Three light panels swivel on this part at the top of a lamp's column. The datum is the column's axis and top face.

- Column: three-sided, faces 13 mm from the axis, corners 20.5 mm. Screws pass down into it at the corners, 16 mm out; a lid closes the top.
- Three hinge spindles point inward at 120 degrees, 10 mm up. Each has a shoulder 12.95 mm from the axis, then a journal 7.97 mm across and 5.1 mm long, then a 7 mm threaded end.
- A 14 mm washer, a disc spring and a nut on each threaded end clamp the joint with 120 N. They are fitted by hand and spanner.
- Above each journal, a lug 4 mm wide reaches 2.2 mm past the shoulder, between 5.6 and 7.6 mm from the spindle's axis. It must stop the swivel at 90 degrees each way.
- 10 N at a panel's end gives 1.3 N·m on a journal, or 1.24 N·m on a stop.
- A cable leaves each spindle.
- 30,000 a year.

Each wall is a bearing, a friction face and a stop at once, so I choose glass-filled nylon, moulded, with the three 8 mm bores drilled afterwards.

The walls are about 5.3 mm thick, slightly more than the 5.1 mm journal. The washer therefore clamps the wall and not the step on the spindle. Edgeways, 1.3 N·m presses the bore's edge with about 38 MPa (6M / dL²), before the clamped faces take their share.

The lug swings in a recess about 2.4 mm deep. The recess's floor lies 2 mm below the spindle's axis, half the lug's width, so the lug lands flat on it at 90 degrees either way. The stop then takes 1.24 N·m / 6.6 mm = 188 N. A collar with a radius of 5.4 mm is left standing round each bore, so the recess does not cut into the bearing.

The middle is open from top to bottom. Washers, springs and nuts go in from above, and the cables leave downward. The part is 18 mm high, which leaves 8 mm above the spindles for the 14 mm washers.

The model, in FreeCAD:

```python
"""Hub. Each wall is a knuckle's bearing, clamped between its neck and its washer."""

from math import cos, radians, sin, sqrt, tan

import FreeCAD as App
import Part
from FreeCAD import Vector

DRAFT = 0.6
SLOPE = tan(radians(DRAFT))
THIRDS = (0, 120, 240)
SWIVEL_SPRING = (7.2, 14, 0.35, 0.5)  # 0.8 high when free, 120 N as fitted
column_face = 13
column_corner = 20.5
port_r = 16
screw_hole = 3.2
hub_h = 18
hub_wall = 5.4
panel_t = 12
spindle_z = 10
neck_len = 6.2
panel_gap = 0.15
fold_r = column_face + panel_gap + panel_t / 2
spindle_d = 8
lug_w = 4
lug_in = 5.6
lug_out = 7.6
lug_len = 2.2
washer_x = -neck_len - hub_wall

X = Vector(1, 0, 0)
Z = Vector(0, 0, 1)


def turned(shape, angle):
    return shape.rotated(Vector(0, 0, 0), Z, angle)


def trigon(face, corner, radius):
    """A triangle with cut corners, one face toward +x."""
    # the corner arcs keep their centres all the way up the draft
    x = face - radius
    half = (2 * (corner - radius) - x) / sqrt(3)
    wires = []
    for z in (0, hub_h):
        arcs = []
        for angle in THIRDS:
            a = radians(angle)
            for y, start in ((-half, angle - 60), (half, angle)):
                centre = Vector(x * cos(a) - y * sin(a), x * sin(a) + y * cos(a), z)
                arcs.append(
                    Part.makeCircle(radius - z * SLOPE, centre, Z, start, start + 60)
                )
        edges = []
        for arc, following in zip(arcs, arcs[1:] + arcs[:1]):
            edges.append(arc)
            edges.append(
                Part.makeLine(
                    arc.valueAt(arc.LastParameter),
                    following.valueAt(following.FirstParameter),
                )
            )
        wires.append(Part.Wire(edges))
    return Part.makeLoft(wires, True, True)


def rectangle(x, z, length, width):
    """A wire centred on (x, 0, z)."""
    dx, dy = length / 2, width / 2
    return Part.makePolygon(
        [
            Vector(x - dx, -dy, z),
            Vector(x + dx, -dy, z),
            Vector(x + dx, dy, z),
            Vector(x - dx, dy, z),
            Vector(x - dx, -dy, z),
        ]
    )


def hub_recess():
    """The knuckle's lug swings round a collar that keeps the bearing whole, and stops on the floor beside it"""
    collar, back = lug_in - 0.2, column_face - lug_len - 0.3
    foot = collar + 0.05
    top = foot - lug_w / tan(radians(89))
    keep_x = column_face - hub_wall
    ring = Part.makeCylinder(
        collar, 2 * hub_wall, Vector(keep_x + 2 * hub_wall, 0, spindle_z), -X
    )
    profile = Part.makePolygon(
        [
            Vector(keep_x, -foot, spindle_z - lug_w),
            Vector(keep_x, foot, spindle_z - lug_w),
            Vector(keep_x, top, spindle_z),
            Vector(keep_x, -top, spindle_z),
            Vector(keep_x, -foot, spindle_z - lug_w),
        ]
    )
    keep = ring.fuse(Part.Face(profile).extrude(X * (2 * hub_wall)))
    width = 2 * lug_out + 0.8
    flare = 2 * hub_h * tan(radians(1))
    x, z = back + hub_wall / 2, spindle_z - lug_w / 2
    pocket = Part.makeLoft(
        [
            rectangle(x, z, hub_wall, width),
            rectangle(x, z + hub_h, hub_wall + flare, width + flare),
        ],
        True,
        True,
    )
    return pocket.cut(keep)


drilled = True

inner = fold_r + washer_x + (spindle_z + SWIVEL_SPRING[1] / 2) * SLOPE
part = trigon(column_face, column_corner, 1.5).cut(trigon(inner, port_r - 2.7, 1))
recess = hub_recess()
for angle in THIRDS:
    part = part.cut(turned(recess, angle))
screw = Part.makeCone(
    screw_hole / 2 + 0.1, screw_hole / 2 - 0.08, hub_h, Vector(port_r, 0, 0)
)
for angle in THIRDS:
    part = part.cut(turned(screw, angle + 60))
if drilled:  # in place of side cores
    bearing = Part.makeCylinder(
        spindle_d / 2,
        hub_wall + 1,
        Vector(column_face - hub_wall - 0.5, 0, spindle_z),
        X,
    )
    for angle in THIRDS:
        part = part.cut(turned(bearing, angle))

result = part
Part.show(result)
```
